- Purpose: carry a hard contact insert on a vacuum adapter, pass the air, and let the insert retreat at least 3.5 mm and tilt 8°.
- Load: 12.1 N payload at 60 kPa vacuum. On release the insert must spring back.
- Heights from the adapter end, z = 0, in mm.
- Adapter shank Ø6 × 6, head Ø8 × 2.5.
- Hand-fitted lock ring, z = 0 to 4.5: bore Ø10.4, recess Ø11 from z = 1 to 3.5, end face out to Ø12.8.
- Insert from z = 21.5 to its face at 30: rear flange Ø25, rim Ø34, both with 0.5 edges. Groove cones at 34° (rear) and 30° (front) to the face; inside about Ø22 the groove opens into a channel and gives no support.
- Room: Ø42. Only the insert may touch the workpiece, at up to 180 °C.
- Quantity: 20,000 a year.

The insert is wide and the neck narrow, so the back cone is long, and how it folds decides the shape. Moulded silicone bears the heat. Its waist can stretch by about half to strip off the core.

The fold is Ø36.5 with a 1.8 mm wall. Its back cone joins the Ø12.8 neck in a 2.5 mm blend. A flat roof at z = 14.5, about Ø18 wide, stops the insert after 7 mm, before the cone can crease.

At the stop, vacuum presses the cone onto the rear flange outside the roof. Three vents therefore cross the roof 0.5 deep and run 3.5 mm on up the cone, 0.3 deep, leaving 1.5 mm of wall. Air can then reach the fold on release.

The waist has a 2.1 mm radius, to bear on the two cones and not in the channel. The Ø10 collar carries three lugs to Ø11 that hold the ring.

The model, in CadQuery:

```python
"""Pad 32."""

from math import asin, atan2, cos, degrees, hypot, radians, sin, tan
import cadquery as cq


class Insert:
    def __init__(self, *row):
        self.face_d, self.bore_d, self.height, self.rear_d, self.front_angle, self.rear_angle, self.root_radius, self.dish = row


INSERTS = {
    6: Insert(7.5, 2.8, 3, 5.6, 28, 40, 0.7, 0.2),
    8: Insert(9, 3, 3, 6.8, 28, 34, 0.7, 0.2),
    10: Insert(12, 3.5, 3.5, 8, 25, 32, 0.7, 0.2),
    13: Insert(15, 4, 5.5, 12, 30, 54, 1.3, 0.3),
    16: Insert(18, 4, 6, 13.8, 30, 52, 1.4, 0.5),
    20: Insert(22, 8, 8.5, 16.2, 36, 63, 1.6, 0.5),
    25: Insert(27, 4, 7.5, 20, 34, 39, 1.6, 0.5),
    32: Insert(34, 5, 8.5, 25, 30, 34, 1.8, 0.5),
}
RIM = 0.5
REAR_EDGE = 0.5  # thickness of the rear flange's edge


class Neck:
    def __init__(self, *row):
        self.outer_d, self.collar_d, self.ring_d, self.ring_length, self.shank_d, self.head_d, self.throat_length, self.pocket_length, self.air_d = row


SMALL_NECK = Neck(7, None, None, None, 3.8, 4.9, 3.5, 2, 2.5)
MEDIUM_NECK = Neck(10.8, 9, 13, 4.5, 5, 6.6, 5, 2, 4)
LARGE_NECK = Neck(12.8, 10, 15, 4.5, 6, 8, 6, 2.5, 4)
THROAT_GRIP = 0.5  # the throat is this much under the spigot's shank: 11 to 14% of its wall
ENTRY_CHAMFER = 0.5  # leads the spigot's head in
POCKET_RADIUS = 0.5
NECK_END_RADIUS = 0.4  # of a bare neck
STEP_RADIUS = 0.2  # of the step down to the collar: the seam between neck and ring


class Pad:
    def __init__(self, *row):
        self.neck, self.length, self.shoulder_z, self.pinch, self.blend, self.roof_z = row[:6]
        self.fold_z, self.fold_d, self.band, self.rise, self.wall, self.lip_d = row[6:]


PADS = {
    6: Pad(SMALL_NECK, 13.5, 7.7, 0.8, 0.8, 8.7, 9.9, 9, 1, 0.4, 0.6, 8),
    8: Pad(SMALL_NECK, 13.5, 7.5, 0.6, 0.8, 8.5, 10, 10, 1, 0.4, 0.6, 9.4),
    10: Pad(MEDIUM_NECK, 16.5, 9.3, 1.2, 0.8, 10.3, 12.3, 13.5, 1.2, 0.5, 0.7, 12.5),
    13: Pad(MEDIUM_NECK, 19, 8.2, 0, 1.5, 9.9, 12.3, 19, 1.6, 0.9, 0.9, 15.5),
    16: Pad(MEDIUM_NECK, 20.5, 8.2, 0, 2, 10, 13, 21, 1.6, 0.9, 1, 18.5),
    20: Pad(LARGE_NECK, 24.5, 10.2, 0, 2, 12, 16.5, 24.5, 1.4, 0.6, 1.1, 22.6),
    25: Pad(LARGE_NECK, 25, 10.5, 0, 2, 12.5, 16.5, 27.5, 1.4, 0.6, 1.3, 27.3),
    32: Pad(LARGE_NECK, 30, 10.5, 0, 2.5, 14.5, 18.5, 36.5, 1.6, 0.7, 1.8, 34),
}
LIP_EDGE = 0.6
LIP_RADIUS = 0.4
ROOF_RADIUS = 0.5  # between roof and back cone
PINCH_RUN = 1  # length over which a pinched neck draws in
WAIST_GRIP = 0.3  # lip and waist are moulded this much under the insert's radius, to grip and seal
WAIST_RELIEF = 0.3  # the waist is rounder than the groove's root, so that it bears on both cones
VENTS = 3
VENT_WIDTH = 0.8
VENT_DEPTH = 0.5
VENT_RUN_OUT = 0.4  # over this length the floor rises to the surface
CONE_VENTS = {8: (0.1, 0.8), 16: (0.3, 1.5), 20: (0.3, 3), 25: (0.3, 3.5), 32: (0.3, 3.5)}  # depth, length
LEAD_IN = 0.5  # length of the lead-in on the collar's end
LEAD_IN_RISE = 0.3
RING_LAND = 1  # from each end to the recess
LUGS = 3
LUG_ARC = 50
LUG_HEIGHT = 0.5
LUG_LENGTH = 1.2
LUG_FLAT = 0.3  # what the lead-in ramp leaves of the lug's top
LUG_SLACK = 0.3  # the lugs spring out this far before the ring meets the step


def crossing(a, a_angle, b, b_angle):
    """Where two lines meet, each given by a point (r, z) and its angle from the r axis."""
    slope_a, slope_b = tan(radians(a_angle)), tan(radians(b_angle))
    r = (b[1] - a[1] + slope_a * a[0] - slope_b * b[0]) / (slope_a - slope_b)
    return r, a[1] + slope_a * (r - a[0])


def offset_point(point, angle, distance):
    """A point of the parallel that lies this far to the left of a line through point at angle."""
    return point[0] - distance * sin(radians(angle)), point[1] + distance * cos(radians(angle))


def tangent_angle(point, centre, radius):
    """Angle of the line toward point that touches a circle: on its right for a positive radius, else on its left."""
    dr, dz = point[0] - centre[0], point[1] - centre[1]
    return degrees(atan2(dz, dr) + asin(radius / hypot(dr, dz)))


def groove(size, back_z=0):
    """Corners of the V round an insert: on the rear flange, at the root and on the front rim."""
    s = INSERTS[size]
    rear, front = (s.rear_d / 2, back_z + REAR_EDGE), (s.face_d / 2, back_z + s.height - RIM)
    return rear, crossing(rear, -s.rear_angle, front, s.front_angle), front


def seat_z(size):
    """Where the back of the insert lies in its pad."""
    return PADS[size].length - INSERTS[size].height


def neck_end(neck):
    """Corners of a neck's end: bare and rounded, or stepped down to a collar with a lead-in for the ring."""
    if not neck.ring_d:
        return [(neck.outer_d / 2, 0, NECK_END_RADIUS)]
    collar_r = neck.collar_d / 2
    return [(collar_r - LEAD_IN_RISE, 0, 0), (collar_r, LEAD_IN, 0), (collar_r, neck.ring_length, 0), (neck.outer_d / 2, neck.ring_length, STEP_RADIUS)]


def bellows_outlines(size):
    """Half sections of a pad's outside and of its chamber, as (r, z, corner radius)."""
    pad, s = PADS[size], INSERTS[size]
    rear, _, lip = [(r - WAIST_GRIP, z) for r, z in groove(size, seat_z(size))]
    waist_in = s.root_radius + WAIST_RELIEF
    waist_out = waist_in - pad.wall
    waist = crossing(offset_point(rear, -s.rear_angle, waist_in), -s.rear_angle, offset_point(lip, s.front_angle, -waist_in), s.front_angle)
    neck_r = pad.neck.outer_d / 2
    shoulder = (neck_r - pad.pinch, pad.shoulder_z)
    foot_r = pad.fold_d / 2 - pad.rise
    back_foot, front_foot = (foot_r, pad.fold_z - pad.band / 2), (foot_r, pad.fold_z + pad.band / 2)
    lip_edge = (pad.lip_d / 2, lip[1] - LIP_EDGE)
    back_angle = tangent_angle(back_foot, shoulder, 0)
    front_angle = tangent_angle(front_foot, waist, waist_out)
    lip_angle = tangent_angle(lip_edge, waist, -waist_out)
    back_wall, front_wall = offset_point(shoulder, back_angle, pad.wall), offset_point(front_foot, front_angle, -pad.wall)
    outside = [
        (0, 0, 0),
        *neck_end(pad.neck),
        *([(neck_r, pad.shoulder_z - PINCH_RUN, pad.blend)] if pad.pinch else []),
        (*shoulder, pad.blend),
        (*back_foot, 0),
        (*front_foot, 0),
        (*crossing(front_foot, front_angle, lip_edge, lip_angle), waist_out),
        (*lip_edge, LIP_RADIUS),
        (lip_edge[0], lip[1], 0),
        (0, lip[1], 0),
    ]
    chamber = [
        (0, pad.roof_z, 0),
        (*crossing(back_wall, back_angle, (0, pad.roof_z), 0), ROOF_RADIUS),
        (*crossing(back_wall, back_angle, front_wall, front_angle), pad.wall / 2),
        (*crossing(front_wall, front_angle, lip, s.front_angle), waist_in),
        (*lip, 0),
        (0, lip[1], 0),
    ]
    return outside, chamber


def vent_outline(size, chamber):
    """Section along a vent, as (r, z): across the roof, and out at the roof's edge or on up the back cone."""
    (roof_r, roof_z, _), crest = chamber[1:3]
    floor = (0, roof_z - VENT_DEPTH)
    if size in CONE_VENTS:
        depth, length = CONE_VENTS[size]
        angle = tangent_angle(crest, (roof_r, roof_z), 0)
        deep_end, free_end = [
            offset_point((roof_r + run * cos(radians(angle)), roof_z + run * sin(radians(angle))), angle, height)
            for run, height in ((length, -depth), (length + 2 * VENT_RUN_OUT, depth))
        ]
        end = [crossing(floor, 0, deep_end, angle), deep_end, free_end]
    else:
        end = [(roof_r - VENT_RUN_OUT, floor[1]), (roof_r, roof_z), (roof_r, roof_z + VENT_DEPTH)]
    return [floor, *end, (0, end[-1][1])]


def turned(outline):
    """A solid turned about the z axis, from corners given as (r, z, corner radius)."""
    points = [corner[:2] for corner in outline]
    section = cq.Sketch().polygon([*points, points[0]])
    for r, z, radius in outline:
        if radius:
            section.vertices(cq.selectors.NearestToPointSelector((r, z, 0))).fillet(radius).reset()
    return cq.Workplane("XZ").placeSketch(section).revolve(360, (0, 0, 0), (0, 1, 0))


size = 32

p, neck = PADS[size], PADS[size].neck
outside, chamber = bellows_outlines(size)
throat_r = (neck.shank_d - THROAT_GRIP) / 2

# band on the crest
band = (
    cq.Workplane("XZ")
    .pushPoints([(p.fold_d / 2 - p.band, p.fold_z)])
    .slot2D(2 * p.band, p.band)
    .revolve(360, (0, 0, 0), (0, 1, 0))
)
rubber = turned(outside).union(band).cut(turned(chamber))

# vents
vent = cq.Workplane("XZ").polyline(vent_outline(size, chamber)).close().extrude(VENT_WIDTH / 2, both=True)
for i in range(VENTS):
    rubber = rubber.cut(vent.rotate((0, 0, 0), (0, 0, 1), i * 360 / VENTS))

rubber = rubber.cut(cq.Workplane("XY").circle(neck.air_d / 2).extrude(p.length))
pocket_end = neck.throat_length + neck.pocket_length
socket = [  # entry, throat and the pocket that traps the spigot's head
    (0, 0, 0),
    (throat_r + ENTRY_CHAMFER, 0, 0),
    (throat_r, ENTRY_CHAMFER, 0),
    (throat_r, neck.throat_length, 0),
    (neck.head_d / 2, neck.throat_length, POCKET_RADIUS),
    (neck.head_d / 2, pocket_end, POCKET_RADIUS),
    (0, pocket_end, 0),
]
rubber = rubber.cut(turned(socket))

if neck.ring_d:
    collar_r, lug_z = neck.collar_d / 2, neck.ring_length - RING_LAND - LUG_SLACK
    lug = (  # lugs, ramped toward the neck's end
        cq.Workplane("XZ")
        .polyline([
            (collar_r - LUG_HEIGHT, lug_z - LUG_LENGTH),
            (collar_r, lug_z - LUG_LENGTH),
            (collar_r + LUG_HEIGHT, lug_z - LUG_FLAT),
            (collar_r + LUG_HEIGHT, lug_z),
            (collar_r - LUG_HEIGHT, lug_z),
        ])
        .close()
        .revolve(LUG_ARC, (0, 0, 0), (0, 1, 0))
    )
    for i in range(LUGS):
        rubber = rubber.union(lug.rotate((0, 0, 0), (0, 0, 1), i * 360 / LUGS))

result = rubber
```
